Air at up to 8.3 bar drives this piston both ways in a hard anodised aluminium bore of 57.15 mm. It works a gripper's jaws, and switches outside the cylinder sense its position.

- Stroke 39.3 mm, in a chamber 53.9 mm long between end cap and roof. Metal must not touch either end.
- The end cap has a central well, 20 mm across and 4.1 mm deep.
- The rod comes from above: 15.85 mm, flat shoulder, then a 3/8-24 stud 15.2 mm long.
- It carries three bought rings: an AS568-137 O-ring (2.62 mm cord), a split wear band 2.5 mm wide and 1.55 mm thick, and a split magnet ring 2.5 × 2.5 mm.
- It must be held while the rod is tightened from the same end as the stud's tip.
- About 800,000 cycles a year; 500 pistons a year.

Chamber less stroke leaves 14.6 mm, so the rim is 12.7 mm high. That must hold three grooves but is too short for the whole stud. A hub, 17 mm across and 4 mm high, therefore enters the cap's well and brings the thread to 15.2 mm.

Aluminium 6061-T6 keeps it light and doesn't short the magnet's field. The grooves, rod seat and thread are turned in one chucking, so they run true to each other.

The rim is 56.6 mm across. The wear band stands out to 57.1 mm, so PTFE touches the bore and metal doesn't. The O-ring's groove leaves 2.25 mm for a 2.62 mm cord, a squeeze of 14%: enough to seal, with modest drag.

The rod's shoulder sits in a 15.88 mm recess, 1.5 mm deep, that centres it. Nothing in the piston's shape locks the thread, whose load of about 2 kN reverses at every stroke. Unscrewing by 0.7 mm, two thirds of a turn, would bring the piston onto the end cap, and more would cost the jaws their grip. The stud therefore goes in clean and dry with medium-strength threadlocker, which also seals the thread, the one hole right through the piston. Threadlocker cures slowly between the rod's stainless steel and aluminium, so both threads get its activator first. It cures fully before the rod's upper end is screwed in from below, since that turn would loosen this thread. Two blind holes in the underside take a pin spanner; they don't go through, so they can't leak.

The model, in build123d:

```python
"""Piston."""

import math
from collections import namedtuple
from build123d import *

INCH = 25.4
EDGE = 0.3  # broken edges, and the lead-in of the rod's seat
LEAD_IN = 0.5  # chamfer on the hub's end
DRILL_POINT, JIG_DRILL_POINT = 140, 118
Thread = namedtuple("Thread", "name d pitch drill")
UNF_3_8 = Thread("3/8-24 UNF", 9.525, 1.058, 8.5)
BORE = 2.25 * INCH
ROD_D = 15.85
PILOT_PLAY = 0.03
PISTON_D, PISTON_H, PISTON_LAND, HUB_D, HUB_H, ROD_SEAT_DEPTH = 56.6, 0.5 * INCH, 1, 17, 4, 1.5
STRIP_GROOVE_W = 2.6
MAGNET_GROOVE_D = 51.2
SEAL_GROOVE_W, SEAL_GROOVE_D = 3.5, 52.65  # for an AS568-137 O-ring
BAND_GROOVE_D = 54
SPANNER_X, SPANNER_D, SPANNER_DEPTH = 0.75 * INCH, 4.2, 4  # holes for a pin spanner
SEAL_GROOVE_Z = 2 * PISTON_LAND + STRIP_GROOVE_W
BAND_GROOVE_Z = SEAL_GROOVE_Z + SEAL_GROOVE_W + PISTON_LAND
UNDER = (Align.CENTER, Align.CENTER, Align.MAX)
DOWN = (0, 0, -1)
UP = (0, 0, 1)


def on_face(outward, *points):
    """Places for holes in a face that looks this way."""
    return Locations(*[Plane(point, z_dir=outward).location for point in points])


def point_length(d, point=DRILL_POINT):
    return d / 2 / math.tan(math.radians(point / 2))


def bore(d, depth, lead_in=0.0):
    """A flat-bottomed or through hole at each place."""
    Cylinder(d / 2, depth, align=UNDER, mode=Mode.SUBTRACT)
    if lead_in:
        Cone(d / 2, d / 2 + lead_in, lead_in, align=UNDER, mode=Mode.SUBTRACT)


def drill(d, depth, lead_in=0.0, point=DRILL_POINT):
    """A blind hole that ends in the drill's point."""
    bore(d, depth, lead_in)
    with Locations((0, 0, -depth)):
        Cone(0, d / 2, point_length(d, point), align=UNDER, mode=Mode.SUBTRACT)


def groove(z, width, floor_d, outer_d):
    """An outside groove in a turned piece's half section."""
    with Locations((floor_d / 2, z)):
        Rectangle((outer_d - floor_d) / 2, width, align=Align.MIN, mode=Mode.SUBTRACT)


r, hub = PISTON_D / 2, HUB_D / 2
with BuildPart() as piston:
    with BuildSketch(Plane.XZ):
        Polygon((0, -HUB_H), (hub - LEAD_IN, -HUB_H), (hub, LEAD_IN - HUB_H), (hub, 0), (r - EDGE, 0), (r, EDGE),
                (r, PISTON_H - EDGE), (r - EDGE, PISTON_H), (0, PISTON_H), align=None)
        groove(PISTON_LAND, STRIP_GROOVE_W, MAGNET_GROOVE_D, BORE)
        groove(SEAL_GROOVE_Z, SEAL_GROOVE_W, SEAL_GROOVE_D, BORE)
        groove(BAND_GROOVE_Z, STRIP_GROOVE_W, BAND_GROOVE_D, BORE)
    revolve(axis=Axis.Z)
    with on_face(UP, (0, 0, PISTON_H)):
        bore(UNF_3_8.d, PISTON_H + HUB_H)  # threadlocker locks and seals the rod's stud in here
        bore(ROD_D + PILOT_PLAY, ROD_SEAT_DEPTH, EDGE)
    with on_face(DOWN, (SPANNER_X, 0, 0), (-SPANNER_X, 0, 0)):
        drill(SPANNER_D, SPANNER_DEPTH, point=JIG_DRILL_POINT)

result = piston.part
```
